A microswitch beneath the lid's edge tells a UV curing unit that its lid is shut. Design the stand that holds this switch on the chamber floor; we need 40 a year.
- Switch: 19.8 mm wide and 6.4 mm thick, flat against an upright face. Its two M2 x 20 screws lie level, 9.5 mm apart and 16 mm above the floor, with 0.3 mm washers. They end in a tapped plate, 20 x 8 x 3 mm, behind the stand.
- Setting: with the lid shut, the plunger stands 1.5 mm past its click and only 0.8 mm before its end stop. The fitter must be able to move the switch 1 mm up or down.
- Load: 1 N downward from the plunger.
- Floor: 10 mm aluminium plate, which can be tapped from above only, as a shutter support sits below.
- Room: 30 mm up to the frame above, and 27 mm from the switch's back to the rail behind.

With 1 N to carry, this stand is shaped by its screws. It is a 10 x 30 x 20 mm block, sawn from 6061 flat bar, drilled and anodised.

The 10 mm thickness suits the M2 x 20 screws: washer, switch, block and tapped plate add up to 0.3 + 6.4 + 10 + 3 = 19.7 mm, so the thread in the plate is fully used. The holes for these screws are 4 mm wide. Round a 2 mm screw that gives 1 mm of movement each way, which is the setting asked for, without milling slots. They sit 16 mm up, which leaves 2 mm of metal above them.

Two upright 3.4 mm holes, 21 mm apart, take M3 screws down into the floor. They stand outside the switch's holes, with 2 mm of metal between, so the two pairs do not cut into each other.

CAD program (FreeCAD, mm):

```python
"""Switch block."""

import FreeCAD as App
import Part
from FreeCAD import Vector

TOP = 254
RAIL = 39
RAIL_Z = TOP - RAIL
SWITCH_PIN_L = 15
LID_SWITCH_PRESSED = 8
LID_SWITCH_Z = TOP - SWITCH_PIN_L - LID_SWITCH_PRESSED
SWITCH_BLOCK = (10, 30, 20)
SWITCH_HOLE = 4
CLEAR = {2: 2.4, 3: 3.4, 4: 4.5, 5: 5.5, 8: 9}
PX = Vector(1, 0, 0)
PZ = Vector(0, 0, 1)
SIDES = (1, -1)

length, width, height = SWITCH_BLOCK
stand = Part.makeBox(length, width, height, Vector(-length / 2, -width / 2, 0))

holes = []
for y in SIDES:
    holes.append(Part.makeCylinder(CLEAR[3] / 2, height, Vector(0, y * 10.5, 0), PZ))
    holes.append(Part.makeCylinder(SWITCH_HOLE / 2, length, Vector(-length / 2, y * 4.75, LID_SWITCH_Z - RAIL_Z), PX))

result = stand.cut(holes)
Part.show(result)
```
